Cuttings sliding past a rock pick wash away its steel nose until the cutting point falls out. Eight guards, set in slots round the nose, must take that rubbing first.

Each slot, measured from its closed rear end:
- 5.04 mm wide, with a full-round rear end and an open front about 20 mm away
- depth below the nose's surface: 3.1 mm at the rear, 2.8 mm midway, 2.2 mm at the front
- flat floor with 0.5 mm edge radii

Requirements:
- Stand 0.5 to 1.5 mm proud of the nose over most of the length.
- Give oncoming cuttings no front edge to catch.
- Carry 3 kN of rubbing toward the rear.
- Allow wire wound round the nose to hold all eight down during joining.
- Survive wet grit at −30 to 200 °C.
- Yearly need: 800,000.

Abrasion decides the material: tungsten carbide. At 800,000 a year, I press the strip teeth down and sinter it, so its sides are upright and its upper facets slope.

The plan is 19.5 × 4.8 mm with a round rear. This leaves 0.12 mm of braze at the flanks and rear, and three pips set the same gap below. A 0.25 mm chamfer round the sole helps it clear the slot's edge radii. The sole slopes 2° to follow the floor.

Rubbing drives the strip against the slot's closed end. Even if the sole carried all 3 kN, its roughly 71 mm² would see only 42 MPa.

The roof rises 1 mm to a narrow ridge. Two notches divide it into three teeth and hold the binding wire. At the front, a ramp starts 0.6 mm below the tooth base, so the straight front edge lies sunk in the slot and cuttings ride up over it.

CAD program (CadQuery, mm):

```python
"""Wear strip: x runs from the nose to the rear, from the strip's middle, 9.87 ahead of the slot's closed end.

The teeth stand up from z = 0, which lies close to the nose's surface.
"""

import math

import cadquery as cq

LAND = 0.2  # flat rim on pressed carbide, where the punches meet the die
BRAZE_GAP = 0.12  # under and round each carbide
PIP_D, PIP_DRAFT = 1.2, 45  # pips stand each carbide one gap off its floor
STRIP_PIPS = ((-7, -1.1), (-7, 1.1), (7, 0))
STRIP_L, STRIP_W, STRIP_CORNER_R = 19.5, 4.8, 1
STRIP_T, STRIP_WEDGE = 2.6, 2  # thinner toward the nose, to leave 2 of steel round the cutting point's socket
SOLE_CHAMFER = 0.25  # clears the radius of the slot floor
TOOTH_H, RIDGE_W, TOOTH_DRAFT = 1, 0.6, 12
NOTCHES = (-0.5, 4.5)
NOTCH_FLOOR, NOTCH_W = 0.4, 2.4
RAMP_L, HIP_L = 4, 2
TOE_L, TOE_DROP = 1.5, 0.6


def strip_outline(plane, inset=0):
    """The wear strip in plan: square at the nose, round at the rear."""
    end, side = STRIP_L / 2 - inset, STRIP_W / 2 - inset
    r = STRIP_CORNER_R - inset
    return (
        cq.Workplane(plane)
        .moveTo(end - side, side)
        .lineTo(r - end, side)
        .tangentArcPoint((-r, -r))
        .lineTo(-end, r - side)
        .tangentArcPoint((r, -r))
        .lineTo(end - side, -side)
        .threePointArc((end, 0), (end - side, side))
        .close()
    )


end, side = STRIP_L / 2, STRIP_W / 2 - LAND
sin_w, cos_w = math.sin(math.radians(STRIP_WEDGE)), math.cos(math.radians(STRIP_WEDGE))
underside = cq.Plane(
    origin=(SOLE_CHAMFER * sin_w, 0, SOLE_CHAMFER * cos_w - STRIP_T),
    xDir=(cos_w, 0, -sin_w),
    normal=(-sin_w, 0, -cos_w),
)

# Drafted pad inside the land
strip = strip_outline("XY", LAND).extrude(TOOTH_H, taper=TOOTH_DRAFT)

# Roof, sloping to both sides
roof = (
    cq.Workplane("YZ")
    .polyline([(-side, 0), (side, 0), (RIDGE_W / 2, TOOTH_H), (-RIDGE_W / 2, TOOTH_H)])
    .close()
    .extrude(end, both=True)
)
strip = strip.intersect(roof)

# Two notches and a hip leave three teeth
hip = (
    cq.Workplane("XZ")
    .polyline([(-end, 0), (end - LAND, 0), (end - HIP_L, TOOTH_H), (-end, TOOTH_H)])
    .close()
    .extrude(STRIP_W, both=True)
)
strip = strip.intersect(hip)
notch = (
    cq.Workplane("XZ")
    .polyline([(-NOTCH_FLOOR / 2, 0), (NOTCH_FLOOR / 2, 0), (NOTCH_W / 2, TOOTH_H), (-NOTCH_W / 2, TOOTH_H)])
    .close()
    .extrude(STRIP_W, both=True)
)
for x in NOTCHES:
    strip = strip.cut(notch.translate((x, 0, 0)))

# Wedge that lies in the slot
strip = strip.union(strip_outline("XY").extrude(-2 * STRIP_T))
strip = strip.cut(cq.Workplane(underside).rect(2 * STRIP_L, 2 * STRIP_W).extrude(2 * STRIP_T))

# Ramp, whose toe sinks the leading end into the slot's mouth
ramp = (
    cq.Workplane("XZ")
    .polyline([
        (-end, -TOE_DROP),
        (TOE_L - end, 0),
        (TOE_L + LAND - end, 0),
        (RAMP_L - end, TOOTH_H),
        (-end, TOOTH_H),
    ])
    .close()
    .extrude(STRIP_W, both=True)
)
strip = strip.cut(ramp)

# Chamfered sole inside the land
strip = strip.union(strip_outline(underside, LAND).extrude(SOLE_CHAMFER, taper=45))

# Pips
pips = (
    cq.Workplane(underside)
    .workplane(offset=SOLE_CHAMFER)
    .pushPoints(STRIP_PIPS)
    .circle(PIP_D / 2)
    .extrude(BRAZE_GAP, taper=PIP_DRAFT)
)
strip = strip.union(pips)

result = strip
```
